Join a level arm to an upright post so that an infrared sensor can be swung off a jar and brought back.

Origin on the post's axis at the arm's height; x along the arm, y backward, z up. The post is 9 mm across and has a groove round it at z = 2, 2 mm wide and 0.5 deep with 45° sides. The arm, 6 mm across, runs along y = -12.5. The sensor, about 0.1 kg, has its near side at x = -176.5 and must be able to draw in by 125 mm. On the arm's other side a stop collar, 12 mm across and 9 long, butts against your part at x = -4, its edge there chamfered by 0.5 mm. Its 1.5 mm pin, 4.5 above the arm's axis, reaches 2 mm into your part and sets the arm's roll.

The operator frees the swing by hand, without tools, and the height must hold meanwhile. The arm itself is set with a key. 30 a year.

Two bores cross without meeting: 9.1 mm for the post, 6.1 mm for the arm, with their axes 12.5 mm apart. One milled block of 6061, 12 mm high, holds both square to each other.

The arm gets a long barrel, from x = -32 to -4, since 28 mm of bore keeps a 230 mm arm from wagging. The sensor can still draw in by 144 mm. A notch in the barrel's end, 1.55 mm wide, takes the collar's pin with 0.05 mm of play.

The root between the barrel's end and the lug has a radius of only 0.5 mm, which clears the collar by 0.3 mm. At 1.6 mm, like the root on the lug's other side, it would catch the collar's edge and stop it 0.2 mm short. An end mill cuts the small root from the front, the side where the arm's screw enters.

Behind it a lug surrounds the post. A wing screw, M4, enters from the back and needs no tool. A spring ball plunger, also M4, enters from the side at z = 2 and runs in the post's groove, so the slack clamp swings without sinking. The lug reaches to x = -14 to house its 9 mm length. 

An M3 set screw holds the arm. The part is anodised black.

The model, in OpenSCAD:

```openscad
// Cross clamp. A barrel for the arm, with a lug behind it for the post. The notch in the barrel's end takes the stop collar's pin.

$fn = 96;

EDGE = 0.3;
ARM_Y = -12.5;
CLAMP_H = 12;
BARREL_FROM = -32;
BARREL_TO = -4;
ARM_SCREW_X = -15;
LUG_FROM = -14;
LUG_TO = 7;
LUG_FRONT = -6.2;
LUG_BACK = 10;
LUG_R = 4;
LUG_ROOT_R = 1.6;
STOP_ROOT_R = 0.5;  // clears the stop collar's edge
CLAMP_BORE = 9.1;
ARM_BORE = 6.1;
THUMB_Z = -1.5;
DETENT_Z = 2;
NOTCH_W = 1.55;
NOTCH_L = 3.2;
NOTCH_DEPTH = 3.2;
EPS = 0.01;

BARREL_FRONT = ARM_Y - CLAMP_H / 2;

// A quarter turn about (x, y), as points.
function arc(x, y, r, from, to, steps = 24) =
    [for (i = [0 : steps]) let (a = from + (to - from) * i / steps) [x + r * cos(a), y + r * sin(a)]];

// The clamp from above, with the lug's corners and roots rounded.
module clamp_outline() {
    polygon(concat(
        [[BARREL_FROM, BARREL_FRONT - EPS], [BARREL_FROM, LUG_FRONT]],
        arc(LUG_FROM - LUG_ROOT_R, LUG_FRONT + LUG_ROOT_R, LUG_ROOT_R, -90, 0),
        arc(LUG_FROM + LUG_R, LUG_BACK - LUG_R, LUG_R, 180, 90),
        arc(LUG_TO - LUG_R, LUG_BACK - LUG_R, LUG_R, 90, 0),
        arc(LUG_TO - LUG_R, LUG_FRONT + LUG_R, LUG_R, 0, -90),
        arc(BARREL_TO + STOP_ROOT_R, LUG_FRONT - STOP_ROOT_R, STOP_ROOT_R, 90, 180),
        [[BARREL_TO, BARREL_FRONT - EPS]]
    ));
}

// The clamp from its end: round in front, square behind.
module clamp_section() {
    translate([ARM_Y, 0]) {
        circle(d = CLAMP_H);
        translate([0, -CLAMP_H / 2])
            square([LUG_BACK - ARM_Y + 1, CLAMP_H]);
    }
}

// A hole along z that goes through, with both mouths chamfered.
module sunk(d, z0, z1, edge = EDGE) {
    r = d / 2;
    rotate_extrude()
        polygon([
            [0, z0 - EPS], [r + edge + EPS, z0 - EPS], [r, z0 + edge],
            [r, z1 - edge], [r + edge + EPS, z1 + EPS], [0, z1 + EPS]
        ]);
}

difference() {
    intersection() {
        linear_extrude(CLAMP_H + 2, center = true)
            clamp_outline();
        translate([BARREL_FROM - 1, 0, 0])
            rotate([90, 0, 90])
                linear_extrude(LUG_TO - BARREL_FROM + 2)
                    clamp_section();
    }

    // Bores for the post and the arm
    sunk(CLAMP_BORE, -CLAMP_H / 2, CLAMP_H / 2);
    translate([0, ARM_Y, 0])
        rotate([0, 90, 0])
            sunk(ARM_BORE, BARREL_FROM, 0);

    // Thumbscrew, detent and arm screw
    translate([0, 0, THUMB_Z])
        rotate([-90, 0, 0])
            cylinder(d = 4, h = LUG_BACK + EPS);
    translate([0, 0, DETENT_Z])
        rotate([0, -90, 0])
            cylinder(d = 4, h = -LUG_FROM + EPS);
    translate([ARM_SCREW_X, ARM_Y, 0])
        rotate([90, 0, 0])
            cylinder(d = 3, h = CLAMP_H);

    // Notch for the stop collar's pin
    translate([BARREL_TO, ARM_Y, CLAMP_H / 2 - NOTCH_DEPTH])
        linear_extrude(NOTCH_DEPTH + EPS)
            hull()
                for (side = [-1, 1])
                    translate([side * (NOTCH_L - NOTCH_W / 2), 0])
                        circle(d = NOTCH_W);
}
```
